Please design the hatch over the drone's battery bay. Measure y aft from the spinner's tip and z up from the thrust line.

The opening in the foam body is 38 mm half-wide at y 116, 49 at 140, 59 at 220 and 65 at 350, taken at z 71.5. Its sides lean out by 2° upward. A 5 mm ledge rises straight from z 34 at y 114 to z 69 at y 350, taken on the centre line; it also climbs 2° outward, to about z 71 at the sides by y 350. The outside continues the body's skin, whose crown is at z 60 at y 120, 81 at 235 and 85 at 330.

In front, a plywood tongue of 30 x 28 x 3 mm in the hatch reaches 6 mm under the body's foam. Behind sits a bought sprung latch: plate 26 x 30 x 1.4 centred at y 330, case 12 x 28, and a bolt 6 wide that moves aft, its top 4.4 below the plate's upper face. That face lies at z 84.4. From y 350 to 391 a black cover, screwed down, fills the gap between this hatch and the next; the bolt reaches 2.6 mm past y 350 into a notch in the cover's front, under an edge at z 80.2.

Suction reaches 10 N. Crews open it every flight. We need 1,000 a year.

The load is small: 10 N shared by tongue and bolt is about 5 N each. Mass and a good fit matter more, so the hatch is fused bead foam, from a mould whose core forms the rim and the hollow.

The roof is 6 mm thick. The side rim is 6.7 mm at z 71.5 and tapers with the draft on both its faces. A seam of 0.3 mm runs round the opening, and the hatch's sides lean by the same 2° as the body's, so it lifts out freely.

The first 22 mm stay solid, because the tongue needs foam round it. Its socket opens downward and flares by 12°, so the core can leave it.

At the rear, a recess up to 2 mm deep takes the latch's plate just under the skin, with a pocket under it for the case. A channel 8 mm wide lets the 6 mm bolt out through the rear rim.

The model, in build123d:

```python
"""Battery hatch."""

import math
from bisect import bisect
from functools import cache
from itertools import accumulate
from typing import NamedTuple
from build123d import *

DRAFT = 2
FINE_DRAFT = 1
GLUE = 0.1
SEAM = 0.3  # round a hatch, cover or skin
NOSE_Y, NOSE_R = 62, 41
RING_Y, BODY_RING_W, TAIL_RING_W = 885, 8, 6  # the tail's joint
BODY_ROWS = [
    (NOSE_Y, NOSE_R, -NOSE_R, NOSE_R, 0, 2, 2),
    (85, 51, -47, 49, 0, 2.1, 2.05),
    (120, 63, -53, 60, 1, 2.2, 2.2),
    (170, 76, -61, 72, 3, 2.4, 2.5),
    (235, 86, -67, 81, 5, 2.6, 2.8),
    (330, 91, -71, 85, 7, 3.3, 3.1),
    (420, 92, -71, 85, 7, 4.5, 3.4),
    (500, 91, -71, 85, 7, 4.2, 3.4),
    (615, 85, -68, 79, 8, 3, 3.3),
    (700, 77, -59, 73, 10, 2.8, 3.1),
    (790, 67, -47, 68, 13, 2.8, 3),
    (RING_Y - BODY_RING_W, 57.3, -36, 64, 15, 2.8, 2.8),
]
CONE_ROWS = [
    (RING_Y + TAIL_RING_W, 55.9, -34.2, 63.1, 15, 2.8, 2.8),
    (1000, 44, -20, 55, 14, 2.8, 2.8),
    (1120, 37, -7, 43, 13, 2.8, 3),
    (1165, 35, -2, 35, 12, 2.8, 3),
    (1183, 34, 2, 26, 12, 2.8, 3),
    (1190, 28, 6, 19, 12, 2.8, 3),
]
HATCH_WALL = 6
COVER_Y, COVER_X, COVER_Z = (350, 391), 65, 71.5  # the black cover between the hatches, and its lower edge
OPENING = [(0, 114), (38, 116), (49, 140), (59, 220), (COVER_X, COVER_Y[0]), (COVER_X, 500), (60, 600), (46, 738), (0, 740)]
LEDGE = [(114, 34), (COVER_Y[0], 69), (COVER_Y[1], 69), (740, 54)]
HATCH_RIM = 7
HATCH_END = 22
TONGUE = (30, 28, 3)  # width, length and thickness
TONGUE_OUT = 6
HATCH_LATCH, HATCH_LATCH_Z, HATCH_LATCH_BACK = (26, 30, 1.4), 84.4, 20  # its plate, and how far its middle lies from the cover
BOLT = (6, 4.5)
BOLT_Z = -4.4


def tan(degrees):
    return math.tan(math.radians(degrees))


def rect(u0, u1, v0, v1):
    return [(u0, v0), (u1, v0), (u1, v1), (u0, v1)]


def centred(size, u=0, v=0):
    return rect(u - size[0] / 2, u + size[0] / 2, v - size[1] / 2, v + size[1] / 2)


def height(line, u):
    """The height of a broken line at u."""
    k = min(max(bisect([p[0] for p in line], u), 1), len(line) - 1)
    (u0, v0), (u1, v1) = line[k - 1], line[k]
    return v0 + (v1 - v0) * (u - u0) / (u1 - u0)


def shrunk(points, by):
    """An outline moved inward."""
    corners = [Vector(*p) for p in points]
    turn = math.copysign(1, sum(a.cross(b).Z for a, b in zip(corners, corners[1:] + corners[:1])))
    inward = [Vector(0, 0, turn).cross(b - a).normalized() for a, b in zip(corners, corners[1:] + corners[:1])]
    moved = [p + (m + n) * (by / (1 + m.dot(n))) for p, m, n in zip(corners, inward[-1:] + inward, inward)]
    return [(p.X, p.Y) for p in moved]


def wedge(points, wide, narrow, plane=Plane.XY, draft=DRAFT, true=None, r=0):
    """An outline drawn out with draft from one height over the plane to another. It has its size at the narrow end, or at "true"."""
    wires, true = [], narrow if true is None else true
    for level in (wide, narrow):
        by = (level - true) * math.copysign(tan(draft), narrow - wide)
        wire = Wire.make_polygon([(u, v, level) for u, v in shrunk(points, by)])
        wires.append(plane * (wire.fillet_2d(max(r - by, 0.3), wire.vertices()) if r else wire))
    return Solid.make_loft(wires, ruled=True)


class Forms(NamedTuple):
    """A moulding: its skin, the rooms that the core leaves in it, the recesses that the cavity leaves, and the slits that a slide leaves."""

    skin: Solid
    rooms: list
    recesses: list = []
    slits: list = []


def between(rows, count):
    """Rows at even steps, on curves that pass through the given ones and never overshoot them."""
    steps = [math.hypot(b[0] - a[0], max(abs(v - u) for u, v in zip(a[1:4], b[1:4]))) for a, b in zip(rows, rows[1:])]
    rates = [[(v - u) / h for u, v in zip(a, b)] for a, b, h in zip(rows, rows[1:], steps)]
    slopes = [rates[0], *([2 * p * q / (p + q) if p * q > 0 else 0 for p, q in zip(a, b)] for a, b in zip(rates, rates[1:])), rates[-1]]
    out = []
    for i in range(count):
        s, k = i * sum(steps) / (count - 1), 0
        while k < len(steps) - 1 and s > steps[k]:
            s, k = s - steps[k], k + 1
        t, h = s / steps[k], steps[k]
        out.append([(1 + 2 * t) * (1 - t) ** 2 * a + t * (1 - t) ** 2 * h * p + t * t * (3 - 2 * t) * b + t * t * (t - 1) * h * q for a, b, p, q in zip(rows[k], rows[k + 1], slopes[k], slopes[k + 1])])
    return out


def body_section(row, wall=0, whole=False, y=None):
    """The left half of a section of the body, or the whole of it, less a wall. It leans away from both seams by the draft."""
    y, (half, bottom, top, mid, above, below) = row[0] if y is None else y, row[1:]
    fine = []
    for k in range(401):
        t = k * math.pi / 400
        reach, power = (top - wall - mid, above) if k <= 200 else (mid - bottom - wall, below)
        x = (half - wall) * abs(math.sin(t)) ** (2 / power) if 0 < k < 400 else 0
        fine.append(Vector(x, y, mid + (reach - x * tan(FINE_DRAFT)) * math.copysign(abs(math.cos(t)) ** (2 / power), math.cos(t))))
    run = [0, *accumulate((b - a).length for a, b in zip(fine, fine[1:]))]
    steps = [(bisect(run, s := run[-1] * k / 14) - 1, s) for k in range(1, 14)]
    points = [fine[0], *(fine[i] + (fine[i + 1] - fine[i]) * ((s - run[i]) / (run[i + 1] - run[i])) for i, s in steps), fine[-1]]
    ends = [Vector(sense, 0, -tan(DRAFT)).normalized() * (run[-1] / 14) for sense in (1, -1)]
    left = Edge.make_spline(points, ends, parameters=list(range(15)), scale=False)
    return Wire([left, left.mirror(Plane.YZ) if whole else Edge.make_line(points[-1], points[0])])


@cache
def hull(part, wall=0, whole=False):
    """The "body" or the "cone" as one solid."""
    rows = [row for row in {"body": BODY_ROWS, "cone": CONE_ROWS}[part] if row[3] - row[2] > 5 * wall]
    return Solid.make_loft([body_section(row, wall, whole) for row in between(rows, 24)])


def opening(inset=0):
    return shrunk(OPENING[1:-1] + [OPENING[-1]] + [(-x, y) for x, y in OPENING[-2:0:-1]] + [OPENING[0]], inset)


def over_ledge(drop=0):
    """All that lies above the ledge on the left side."""
    line = [(y, height(LEDGE, y) - drop) for y in (100, *COVER_Y, 760)]
    return wedge(line + [(760, 130), (100, 130)], 0, 80, Plane.YZ, true=0)


def tongue_place(which):
    """The middle of a tongue's upper face; y points to the hatch's latch."""
    end, sense = {"battery": (OPENING[0][1], 1), "centre": (OPENING[-1][1], -1)}[which]
    y = end + sense * (TONGUE[1] / 2 - TONGUE_OUT)
    lean = math.degrees(math.atan(height(LEDGE, y + 1) - height(LEDGE, y)))
    return Pos(0, y, height(LEDGE, y) + TONGUE[2] + 3) * Rot(lean, 0, 90 - 90 * sense)


def hatch_latch_place(which):
    """The middle of a latch's plate; y points to the cover."""
    y, turn = {"battery": (COVER_Y[0] - HATCH_LATCH_BACK, 0), "centre": (COVER_Y[1] + HATCH_LATCH_BACK, 180)}[which]
    return Pos(0, y, HATCH_LATCH_Z) * Rot(0, 0, turn)


@cache
def hatch_forms(which):
    y0, y1 = {"battery": (100, COVER_Y[0] - SEAM), "centre": (COVER_Y[1] + SEAM, 760)}[which]
    ends = {"battery": (OPENING[0][1] + HATCH_END, y1 - HATCH_RIM), "centre": (y0 + HATCH_RIM, OPENING[-1][1] - HATCH_END)}[which]
    above, latch = over_ledge(), hatch_latch_place(which)
    plug = wedge(opening(SEAM), 110, 20, true=COVER_Z) & wedge(rect(-90, 90, y0, y1), 110, 20, draft=FINE_DRAFT, true=85) & above.fuse(above.mirror(Plane.YZ))
    around = Solid.make_box(220, y1 - y0 + 20, 85, Plane((-110, y0 - 10, 20)))
    skin = hull("body", whole=True) & Solid.make_box(170, y1 - y0 + 10, 80, Plane((-85, y0 - 5, 25)))
    rooms = [
        around - plug,
        wedge(opening(HATCH_RIM), 20, 100, true=COVER_Z) & wedge(rect(-90, 90, *ends), 20, 100, true=COVER_Z) & hull("body", HATCH_WALL, True),
        tongue_place(which) * wedge(centred((TONGUE[0] + GLUE, TONGUE[1] + 1)), -15, 0, draft=12),
        latch * wedge(centred((2 * BOLT[0] + 0.4, HATCH_LATCH[1] - 1.6)), -25, 10, draft=FINE_DRAFT, true=0),
        latch * wedge(rect(-BOLT[0] / 2 - 1, BOLT[0] / 2 + 1, 0, HATCH_LATCH_BACK + 3), -25, BOLT_Z + 0.8),
    ]
    return Forms(skin, rooms, [latch * wedge(centred([size + SEAM for size in HATCH_LATCH[:2]]), 10, -HATCH_LATCH[2], r=2)])


forms = hatch_forms("battery")

with BuildPart() as piece:
    add(forms.skin, clean=False)
    for hollow in [*forms.rooms, *forms.recesses, *forms.slits]:
        add(hollow, mode=Mode.SUBTRACT, clean=False)

result = piece.part
```
